Each of the drone's four control surfaces needs a lever by which its pushrod turns it. That makes 240 a year, all alike.

Put the origin on the hinge line, with x aft and y out of the surface's face. The rod's 2 mm steel pin must sit at x 0, y 18, to match the servo's arm. A clevis with a 2.3 mm gap straddles the lever there. The surface has a slot for it between x 6 and 16, starting at the hinge line's height. Its skin lies 5 to 9 from that line, depending on the surface.

The rod pulls and pushes along x. A stalled servo gives 0.6 N m, and the surface swings up to 28° toward the lever's side and 22° away from it, so the force reaches 0.6/(0.018 x cos 28°) = 38 N. Any slop at the pin shows up as flutter.

The pin must stand over the hinge line while the foot can only start 6 mm behind it, so the lever leans forward from its foot.

It is a flat PETG piece, 2 mm thick to fit the clevis's 2.3 mm gap. Printed lying, it takes the rod's force along its layers.

The foot is 10 mm long. As the surface swings, the rod's force slants to the lever. Foot and neck fare worst at 22° away from the lever's side, where 33 N acts across the lever and 13 N along it. Where the skin is nearest the hinge, that makes 33 x 13 + 13 x 11 = 572 N mm about the foot's middle, and over 33 mm³ 17 MPa. The neck, 7.7 mm wide, sees about 15 MPa. PETG bears both with a good margin, even with the servo stalled.

A printed hole would be neither round nor true to size, so the eye is drilled to 2.1 mm afterwards. That leaves 0.1 mm of play on the pin. A ring of 3.2 mm radius surrounds it.

The part in OpenSCAD (millimetres):

```openscad
// Horn. The origin lies on the hinge line, the eye on +y.

$fn = 96;

ARM = 18;
ARM_T = 2;
// the horn's foot, from and to behind the hinge; height of its rear edge
HORN_FOOT = [6, 16];
HORN_SHOULDER = 13;
EYE_D = 2.1;

front = HORN_FOOT[0];
rear = HORN_FOOT[1];

module horn() {
    linear_extrude(ARM_T, center = true)
        difference() {
            union() {
                polygon([
                    [front, 0],
                    [rear, 0],
                    [rear, HORN_SHOULDER],
                    [1.5, ARM + 2.5],
                    [-2, ARM - 2],
                    [front, 9.5]
                ]);
                translate([0, ARM]) circle(3.2);
            }
            translate([0, ARM]) circle(d = EYE_D);
        }
}

horn();
```
